Through this piece an SF6 housing is filled once and its pressure checked afterwards. It screws into a brass port, M16 x 1.5 with 14 mm of thread. Datum is the port's outer face.

- A copper ring, 16 x 22 x 1.5 mm, lies in a 1 mm deep recess there and seals the joint.
- A steel plate 3.42 mm thick lies on the datum, with a 25 mm hole round the valve. The valve must be earthed to it through a wave washer, 24.7 x 29.6 mm, pressed to 1.5 mm.
- Inside, an 8 mm rubber ball is pushed outwards by a spring of 7.5 mm diameter. The filling coupling's pin pushes it back 3 mm.
- Outside, a cap with an M16 x 1.5 thread closes over a second copper ring of the same size.

Gas is at 0.45 bar. The outside must stay slim enough for the cap, so plan how it is tightened. 1,500 a year.

Everything here lies on one axis, so it is a turned brass piece with a 5 mm bore right through. The inner M16 end is 11.5 mm long with its relief. Its 9 mm chamber lets gas pass round the 8 mm ball, and the ball seals on the mouth of the 5 mm bore. Both spring and gas push it onto that seat.

The 24 mm neck passes the plate's 25 mm hole and presses the copper ring. Its length sets the wave washer: the ring stands 0.5 mm proud, so 3.42 + 1.5 - 0.5 = 4.42 mm. A 34 mm collar then holds the washer at 1.5 mm, and its outer face seats the cap's ring.

The outer end is M16 again, under the cap, which leaves no room for spanner flats. I broach an 8 mm hexagon socket, 8 mm deep, into that end. Both threads end in 13.6 mm reliefs so that the sealing faces seat fully.

The cap hides the socket, so no key can hold the body while the cap is unscrewed. The body could then turn out of the port with it and let gas escape, so its inner thread is fitted with medium-strength threadlocker, which cures before the housing is filled. The first turn stays dry, to keep the spring and ball clean. The cap's thread gets none, so with both tightened alike the cap lets go first.

The model, in CadQuery:

```python
"""Valve body; z = 0 is its inner end, 11 mm inside the port's outer face, and z points outwards."""

import math

import cadquery as cq

PLATE = 3.42
VALVE_BORE = 5
VALVE_ROOM = (9, 14)
RING_T = 1.5
RING_SEAT = (22.5, 1)
WAVE = (24.7, 29.6, 0.4, 1.5)
RING_PROUD = RING_T - RING_SEAT[1]
VALVE_COLLAR = 10
VALVE_NECK = (24, PLATE + WAVE[3] - RING_PROUD)
VALVE_TAIL = 11.5  # its thread is fitted with threadlocker, the cap's is not
VALVE_KEY = 8
RELIEF = (13.6, 3.15)


def length_of(steps):
    return sum(step[1] for step in steps)


VALVE_BODY = [(16, VALVE_TAIL - RELIEF[1]), RELIEF, VALVE_NECK, (34, VALVE_COLLAR - VALVE_NECK[1]), RELIEF, (16, 9)]


def turned(steps):
    """Cylinders (diameter, length) stacked along the axis."""
    piece, z = cq.Workplane("XY"), 0
    for d, length in steps:
        piece = piece.union(cq.Workplane("XY", origin=(0, 0, z)).circle(d / 2).extrude(length))
        z += length
    return piece


def hexagon(across_flats, z):
    """A hexagon at height z, with a corner on +x."""
    return cq.Workplane("XY", origin=(0, 0, z)).polygon(6, across_flats / math.cos(math.pi / 6))


def drilled(z, d, depth):
    """A hole along the axis, into the end that lies at z."""
    way = -1 if z else 1
    return (
        cq.Workplane("XZ", origin=(0, 0, z))
        .polyline([(0, 0), (d / 2, 0), (d / 2, way * depth), (0, way * (depth + 0.3 * d))])
        .close()
        .revolve(360, (0, 0, 0), (0, 1, 0))
    )


top = length_of(VALVE_BODY)

body = turned(VALVE_BODY)
body = body.faces("<Z or >Z").edges().chamfer(1)
body = body.edges(cq.selectors.RadiusNthSelector(-1)).edges("<Z").chamfer(1)  # underside of the collar

body = body.faces(">Z").workplane().hole(VALVE_BORE)
body = body.cut(drilled(0, *VALVE_ROOM))  # ball seat
body = body.cut(drilled(top, VALVE_KEY, VALVE_KEY + 1))
body = body.cut(hexagon(VALVE_KEY, top).extrude(-VALVE_KEY))  # for a key

result = body
```
